- Swinging housing for a roller that runs on the side of a ring-shaped saw blade; swinging it sets the blade's play.
- Datum: the roller's axis. r runs along it from the blade's centre, u across it, parallel to the blade.
- Shaft in two 10 x 26 x 8 ball bearings, at r = 173 to 181 and 196 to 204, with a loose spacer between their outer rings.
- In front of them: a 14 x 26 x 5 shaft seal and a 26 mm circlip. The roller's tread ends at r = 165.
- Pivot pin: 6 mm, parallel to the axis at u = -20. A fixed lug fills r = 166 to 174.5 there and reaches toward the axis as far as u = -15.3; another starts at 208.5.
- An M6 screw at r = 186, u = +17, square to the blade, meets the arm 8 to 12 mm above the axis.
- Room: a trough of 25.3 mm radius.
- Load: 135 N square to the blade at r = 157; swing 1.4°.
- Wet slurry. 6,000 a year.

Bearing housing, pivot and screw pad all lie in one cross-section, so the arm is sawn from an extruded bar of 6061-T6, 42 mm long. That spares a casting die. It is left bare; how it lasts in the slurry is to be tested.

The housing is 32 mm across round the 26 mm bearing seat, a 3 mm wall. On the pivot's side, from r = 166 to 175, the cut for the fixed lug thins it to 2 mm, and to 1.4 mm at the circlip's groove and the mouth; the load presses the front bearing away from the blade, where the wall is whole. The load overhangs the bearings, so the front one carries 135 x 43/23 = 252 N, which is light for this wall.

The seat is blind, with a 3 mm floor, so slurry can only come past the seal. It is bored from one side, which keeps both bearings in line, and has a groove for the circlip and a lead-in for the seal.

The pivot is reamed to 6.03 mm so that it swings on the pin. The end there is cut back to r = 175 to clear the fixed lug. The pad under the screw stands 9.5 mm above the axis, and the screw feels 135 x 20/37 = 73 N.

The model, in CadQuery:

```python
"""Support arm."""

from math import acos, cos, degrees, radians, sin
import cadquery as cq

ROLLER_BEARING = (10, 26, 8)
ROLLER_CLIP = (27.2, 1.2, 1.3)
ROLLER_COLLAR = (181, 196)
HOUSING_AT, HOUSING_D, LIP_D, ARM_L, LEAD_IN = 166, 32, 21, 42, 0.6
PIVOT_Y = -20
PIVOT_D = 6
ARM_FLAT = 9.5
ARM_STEP = (175, -15)


def polar(radius, angle, about=(0, 0)):
    return about[0] + radius * cos(radians(angle)), about[1] + radius * sin(radians(angle))


def rod(d, z0, z1, at=(0, 0)):
    return cq.Workplane("XY", origin=(at[0], at[1], z0)).circle(d / 2).extrude(z1 - z0)


def turned(profile):
    """A solid of revolution about z through points (diameter, z)."""
    return cq.Workplane("XZ").polyline([(d / 2, z) for d, z in profile]).close().revolve(360, (0, 0), (0, 1))


SUPPORT_BEARING_AT = ROLLER_COLLAR[0] - ROLLER_BEARING[2]
BEARINGS_END = ROLLER_COLLAR[1] + ROLLER_BEARING[2]
ROLLER_SEAT = ROLLER_BEARING[1]


def bearing_pocket(seats):
    """Blind, so that no slurry gets behind the seal; it is packed with grease."""
    return turned([(0, HOUSING_AT), *seats, (LIP_D, seats[-1][1]), (LIP_D, BEARINGS_END + 1), (0, BEARINGS_END + 1)])


ARM_SEATS = [(ROLLER_SEAT + 2 * LEAD_IN, HOUSING_AT), (ROLLER_SEAT, HOUSING_AT + LEAD_IN), (ROLLER_SEAT, BEARINGS_END)]
CLIP_AT = SUPPORT_BEARING_AT - ROLLER_CLIP[2]


def arm_body():
    pivot, pivot_r, housing_r = (PIVOT_Y, 0), 4.8, HOUSING_D / 2
    side = degrees(acos((pivot_r - housing_r) / -PIVOT_Y))
    body = (
        cq.Workplane("XY", origin=(0, 0, HOUSING_AT))
        .moveTo(*polar(pivot_r, -side, pivot))
        .lineTo(*polar(housing_r, -side))
        .threePointArc((housing_r, 0), polar(housing_r, side))
        .lineTo(*polar(pivot_r, side, pivot))
        .threePointArc((PIVOT_Y - pivot_r, 0), polar(pivot_r, -side, pivot))
        .close()
        .extrude(ARM_L)
    )
    flat = (
        cq.Workplane("XY", origin=(0, 0, HOUSING_AT))
        .center((5 + 21) / 2, 0)
        .rect(21 - 5, 2 * ARM_FLAT)
        .extrude(ARM_L)
        .edges("|Z")
        .fillet(1.5)
    )
    return body.union(flat)


step = (
    cq.Workplane("XY", origin=(-30, -20, HOUSING_AT))
    .rect(ARM_STEP[1] + 30, 40, centered=False)
    .extrude(ARM_STEP[0] - HOUSING_AT)
)

arm = (
    arm_body()
    .cut(step)
    .cut(bearing_pocket(ARM_SEATS))
    .cut(rod(ROLLER_CLIP[0], CLIP_AT, SUPPORT_BEARING_AT))  # DIN 472 groove
    .cut(rod(PIVOT_D + 0.03, ARM_STEP[0] - 2, HOUSING_AT + ARM_L + 1, (PIVOT_Y, 0)))
)

result = arm
```
